Our stacker's forks are folded from 6 mm S355: a channel 180 mm wide and 58 mm deep, open below. On its own it is too weak at the root. Each fork gets two stiffeners, one along each side wall; 240 a year.

Lengths count from the rear face of the carriage plate, heights from the fork's top face. Carriage plate and heel together fill 0 to 45 mm, and the channel runs from 45 to 1,055 mm. An opening through both plates has shoulders 15 mm below the top face, with room against each side wall. A support leg 120 mm wide passes up the middle of the channel. The fold has an 8 mm inside radius, and along two of the four stiffeners an 8 mm tube must fit under the top sheet.

One fork carries 5.9 kN, centred at 650 mm and spread over its length.

At the channel's root the moment is 5.9 kN x 605 mm = 3.6 kN m. The channel alone has 10,700 mm³ and would see 334 MPa. Two strips of 12 x 43 mm raise that to 27,200 mm³, and the stress falls to 131 MPa. At 12 mm thick they still leave 12 mm beside the leg.

The strip is plain S355 plate, cut by laser. Its top edge lies 15 mm down, against the opening's shoulders. That clears the fold's radius and leaves 9 mm for the tube.

The root runs right through heel and carriage plate and stands out 8 mm behind, so it can be welded at both plates and not only butted against one.

The full depth is kept to 575 mm. From there the lower edge rises, leaving 19 mm at the end, 925 mm out, where the channel alone sees only about 20 MPa.

CAD program (CadQuery, mm):

```python
"""Fork stiffener.

x runs along the fork from 25 mm behind the carriage plate's rear face, so that face is x = 25; y = 0 is the fork's top face.
"""

import cadquery as cq

FORK_H = 58
STIFFENER_T = 12
STIFFENER_Y = (17, 950)
STIFFENER_TOP = -15

root, tip = STIFFENER_Y

result = (
    cq.Workplane("XY")
    .polyline([(root, -FORK_H), (600, -FORK_H), (tip, -34), (tip, STIFFENER_TOP), (root, STIFFENER_TOP)])
    .close()
    .extrude(STIFFENER_T)
)
```
